A gripper's jaw drive sits in a split housing, and this is one half. Measure from the jaw shaft's centre, with x outward, y up and z from the joint face. The shaft, 25 in diameter, runs in a bush of 28 outside, 25 long, and carries a jaw that meets its bag 167 mm or more below. On it swings a crank, 41 wide in all, whose pin sits 50 mm from the centre and whose tip sweeps 63 mm radius through 30° either side of upright. A yoke 20 thick and 24 high where it enters pushes it along y = 40 with 50 mm of stroke. The back face at x = -140 sits on a 25 mm bracket, which carries the housing. From behind the bracket an air cylinder of 3.0 kN pulls on the half, by M8 screws through the bracket at y = 4 and 76, z = 36. The drive needs grease and must keep out dust. 600 a year.

Splitting the housing at the crank's middle lets both pockets be milled from the joint face. I cut the half from 50 mm 6061 plate. The room for the crank is 100 x 98 and 21 deep, half a millimetre more than half the crank. A shallower channel, 32 high and 11 deep, leads the yoke in from the back. Behind the room 29 mm of metal remains, enough for the whole bush. The bag pushes the jaw back with up to 3.0 x 50/167 = 0.9 kN, and on the shaft this adds to the cylinder's 3.0 kN. Each bush carries half of 3.9 kN, or 1,950/(25 x 25) = 3.1 MPa, which is little for a composite bush.

The cylinder's two screws get M8 threads 24 deep, three diameters in aluminium. Four 9 mm holes for clamping screws stand above and below the channel, near the face where the cylinder pulls. Between them two 10 mm pin holes are reamed through, because both halves must hold one shaft in line. An M6 hole from the top leads grease into the room, and a screw closes it.

The part in build123d (millimetres):

```python
"""Front head half."""

import math
from typing import NamedTuple
from build123d import *

LEAD = 1
PITCH = {3: 0.5, 4: 0.7, 5: 0.8, 6: 1, 8: 1.25, 10: 1.5, 12: 1.75, 16: 2, 20: 2.5, 24: 3}
CLEAR = {3: 3.4, 4: 4.5, 5: 5.5, 6: 6.6, 8: 9, 10: 11, 12: 13.5, 16: 17.5, 20: 22, 24: 25}
UP, DOWN, RIGHT, LEFT, REAR, FRONT = (Vector(v) for v in ((0, 0, 1), (0, 0, -1), (1, 0, 0), (-1, 0, 0), (0, 1, 0), (0, -1, 0)))


class Cut(NamedTuple):
    """Like round features: their mouths, the way into the metal, and their sizes."""

    kind: str
    at: list
    way: Vector
    d: float
    depth: float
    cored: float = 0  # opening that is there before the cut
    spigot: float = 0  # pilot that a facing cut leaves standing
    thread: float = 0  # length of full thread
    pitch: float = 0
    lead: float = 0  # chamfer at the mouth


def bored(at, way, d, depth, cored=0, lead=LEAD):
    return Cut("bore", at, way, d, depth, cored, lead=lead)


def drilled(at, way, d, depth):
    return Cut("drill", at, way, d, depth)


def reamed(at, way, d, depth):
    return Cut("ream", at, way, d, depth, lead=0.4)


def tapped(at, way, d, thread, depth=0, pitch=0):
    """A blind thread is drilled three pitches deeper; a through thread has depth = thread."""
    pitch = pitch or PITCH[d]
    return Cut("tap", at, way, d, depth or thread + 3 * pitch, thread=thread, pitch=pitch)


def machine(cuts):
    """Takes round features out of the part that is being built."""
    tools = []
    for cut in cuts:
        r = cut.d / 2
        side = [(r + cut.lead, 0), (r, cut.lead), (r, cut.depth)] if cut.lead else [(r, 0), (r, cut.depth)]
        if 0 < cut.thread < cut.depth:
            core = round(cut.d - cut.pitch, 1) / 2
            side = [(r, 0), (r, cut.thread), (core, cut.thread), (core, cut.depth)]
        outline = Wire.make_polygon([(x, 0, z) for x, z in [(cut.spigot / 2, 0), *side, (cut.spigot / 2, cut.depth)]])
        tool = Solid.revolve(Face(outline), 360, Axis.Z)
        tools += [tool.moved(Plane(p, z_dir=cut.way).location) for p in cut.at]
    add(tools, mode=Mode.SUBTRACT)


def belt(wheels, inset=0):
    """The face inside a belt that runs anticlockwise round wheels (x, y, r); r < 0 is a hollow, 0 a corner."""
    wheels = [(Vector(x, y), r - inset if r else 0) for x, y, r in wheels]
    spans = []
    for (a, ra), (b, rb) in zip(wheels, wheels[1:] + wheels[:1]):
        out = (b - a).normalized().rotate(Axis.Z, -math.degrees(math.acos((ra - rb) / (b - a).length)))
        spans.append((a + out * ra, b + out * rb, rb))
    edges = []
    for (a, b, r), (c, _, _) in zip(spans, spans[1:] + spans[:1]):
        edges += [Edge.make_line(a, b)] + ([Edge.make_tangent_arc(b, b - a, c)] if r else [])
    return Face(Wire(edges))


def oblong(x0, x1, y0, y1, r):
    return belt([(x0 + r, y0 + r, r), (x1 - r, y0 + r, r), (x1 - r, y1 - r, r), (x0 + r, y1 - r, r)])


HEAD_ROOT, CYLINDER_Z, JAW_AT = 275, -225, (415, -265)
HEAD_T, HEAD_BACK, ROD_LINE = 50, HEAD_ROOT - JAW_AT[0], CYLINDER_Z - JAW_AT[1]
HEAD_OUTLINE = [(HEAD_BACK, -32, 0), (34, 4, 36), (54, 70, 16), (-8, 108, -18), (-40, 95, 10), (HEAD_BACK, 105, 0)]
HEAD_ROOM, HEAD_ROOM_DEEP, YOKE_WAY, YOKE_WAY_DEEP = (-50, 50, -24, 74, 20), 21, (HEAD_BACK - 25, -30, 24, 56, 10), 11
HEAD_GREASE_HOLE = (-45, 105, 12)
HEAD_SCREWS, HEAD_DOWELS = ([(x, y) for x in row for y in (-12, 92)] for row in ((-122, -68), (-95,)))
CYLINDER_SCREWS = 36
CYLINDER_HOLES = [(y, z) for y in (ROD_LINE - CYLINDER_SCREWS, ROD_LINE + CYLINDER_SCREWS) for z in (-CYLINDER_SCREWS, CYLINDER_SCREWS)]


def head_cuts(side):
    face, way = side * HEAD_T, UP * side
    return [bored([(0, 0, face)], -way, 28, HEAD_T - HEAD_ROOM_DEEP), drilled([(*p, face) for p in HEAD_SCREWS], -way, CLEAR[8], HEAD_T),
            reamed([(*p, face) for p in HEAD_DOWELS], -way, 10, HEAD_T),
            tapped([(HEAD_BACK, y, z) for y, z in CYLINDER_HOLES if z * side > 0], RIGHT, 8, 24), *[tapped([HEAD_GREASE_HOLE], FRONT, 6, 12, 43)] * (side > 0)]


side = 1

with BuildPart() as half:
    extrude(belt(HEAD_OUTLINE), side * HEAD_T)
    extrude(oblong(*HEAD_ROOM), side * HEAD_ROOM_DEEP, mode=Mode.SUBTRACT)
    extrude(oblong(*YOKE_WAY), side * YOKE_WAY_DEEP, mode=Mode.SUBTRACT)
    machine(head_cuts(side))

result = half.part
```
